- Ledge behind a service opening in a robot's rear cover. A loose hatch rests on it and is held by magnets, so that staff open it without tools.
- Cover: ABS, 3 mm thick, flat here. Opening 62 x 170 mm, upright.
- Hatch: 3 mm thick, to lie flush with the cover. On its back are two steel discs, 8 mm across and 1 mm thick, on the upright centreline, 76 mm above and below the middle.
- Magnets: 8 mm across, 5 mm thick, facing the discs.
- Switches and sockets behind must stay in reach: a column 32 mm wide, from 59 mm below the middle to 62 above.
- To one side, brush strips begin 69 mm from the opening's middle.
- Indoors; 150 a year.

Hatch and cover are both 3 mm thick, so a ledge on the cover's inner face sets the hatch flush by itself. A flat ring does that. I rout it from 6 mm ABS, the same plastic as the cover, so one adhesive suits both. A 6 mm cutter gets into the inside corners and the magnet holes. A laser won't do: it melts the edges of ABS this thick, and the fumes contain hydrogen cyanide.

The thickness comes from the magnets. A 5 mm magnet and a 1 mm disc fill a 6 mm through hole exactly, so the disc drops into the hole and meets the magnet while the hatch lies flat. The holes are 8.2 mm, which leaves room for glue.

Outside, the ring is 82 x 194 mm, so it overlaps the cover by 10 mm at the sides and 12 mm at the ends for gluing. It stays 28 mm from the brushes.

Inside it is 50 x 134 mm. That gives the hatch a 6 mm ledge at the sides and 18 mm at the ends, where the magnets sit, and leaves the whole column of switches open.

The model, in build123d:

```python
"""Hatch frame."""

from build123d import *

THICK_ABS = 6
GLUE = 0.1
HATCH = (62, 170)
MAGNET, MAGNET_PITCH = (8, 5), 152


def grid(pitch, at=(0, 0)):
    """The corners of a rectangular hole pattern."""
    return sorted({(at[0] + i * pitch[0] / 2, at[1] + k * pitch[1] / 2) for i in (-1, 1) for k in (-1, 1)})


def holes(d, points):
    """Round holes in a sketch."""
    with Locations(*points):
        Circle(d / 2, mode=Mode.SUBTRACT)


with BuildPart() as frame:
    with BuildSketch():
        RectangleRounded(HATCH[0] + 20, HATCH[1] + 24, 10)
        RectangleRounded(HATCH[0] - 12, HATCH[1] - 36, 6, mode=Mode.SUBTRACT)
        holes(MAGNET[0] + 2 * GLUE, grid((0, MAGNET_PITCH)))
    extrude(amount=THICK_ABS)

result = frame.part
```
